Needed: 300 forearms a year for a demonstration hand on a table stand. The part carries the hand and encloses its battery. Heights are from the base plate's top face; angles run anticlockwise from the palm's direction.

- Below, a plug 49.7 mm across and 12 mm high has M3 threads 6 mm up at 45 and 135 degrees.
- Above, a collar's spigot, 49.7 mm across, reaches 17 mm down into the part. M3 screws enter it 12 mm below the part's top end, at 45, 135, 225 and 315 degrees.
- The battery's top is at 119 mm. At least 5 mm must stay free between it and the spigot.
- A plastic service panel, 23.4 mm wide and 63.7 mm high with 4.7 mm upper corners, faces 90 degrees. The part is lowered over it.
- Outside diameter 50 to 60 mm, like a forearm, with no screw head standing proud.
- People lift the whole 1.34 kg by it.

Drawn 6061 tube, 55 x 50 mm, already has the bore that both spigots fit, so the part is sawn to length, notched and countersunk. Nothing needs turning.

The length adds up from the contents: battery to 119 mm, at least 5 mm free, and 17 mm of spigot make 141 mm. It is cut at 142 mm.

The screw heads decide the wall. An M3 countersunk head, sunk 0.2 mm, takes 1.86 mm of depth. In a 2.5 mm wall that leaves 0.64 mm of straight hole under the cone; a 2 mm wall would leave 0.14 mm, a knife edge. Strength isn't in question at 1.34 kg.

The panel's notch is 24 mm wide and 64 mm high with 5 mm corners, 0.3 mm larger than the panel all round. It is open at the foot, so the tube can come down over a panel that is already in place with its switch wired.

CAD program (CadQuery, mm):

```python
"""Forearm tube."""

import cadquery as cq

SUNK = 0.2  # countersunk heads lie this far under the plate's and the tube's face
TUBE_D, TUBE_BORE, TUBE_L = 55, 50, 142
PLUG_SCREW_Z = 6
COLLAR_H = 12
WRIST_SCREW_Z, WRIST_SCREW_ANGLES = -24, (45, 135, 225, 315)
FOOT_SCREW_ANGLES = (45, 135)
PANEL_W = 24
PANEL_H = 64
PANEL_R = 5
COUNTERSUNK = {2: (4.48, 2.4, 1.3), 3: (6.72, 3.4, 2)}  # ISO 10642: head, clearance hole, key


def countersink(d, depth):
    """The room of a countersunk screw, from its head's top downward."""
    head, hole, _ = COUNTERSUNK[d]
    points = [(0, 3), (head / 2 + 3, 3), (hole / 2, (hole - head) / 2), (hole / 2, -depth), (0, -depth)]
    return cq.Workplane("XZ").polyline(points).close().revolve(360, (0, 0), (0, 1))


def panel_window():
    """The notch in the tube's foot, as a solid that reaches out through the wall."""
    return (
        cq.Workplane("XY", origin=(0, 0, -1))
        .box(PANEL_W, TUBE_D, PANEL_H + 1, centered=(True, False, False))
        .edges("|Y").edges(">Z").fillet(PANEL_R)
    )


TUBE_SCREWS = [*((a, TUBE_L + COLLAR_H + WRIST_SCREW_Z) for a in WRIST_SCREW_ANGLES),
               *((a, PLUG_SCREW_Z) for a in FOOT_SCREW_ANGLES)]

tube = (
    cq.Workplane("XY")
    .circle(TUBE_D / 2)
    .circle(TUBE_BORE / 2)
    .extrude(TUBE_L)
    .cut(panel_window())
)

screw = countersink(3, 4).rotate((0, 0, 0), (0, 1, 0), 90)
for angle, z in TUBE_SCREWS:
    tube = tube.cut(screw.translate((TUBE_D / 2 - SUNK, 0, z)).rotate((0, 0, 0), (0, 0, 1), angle))

result = tube
```
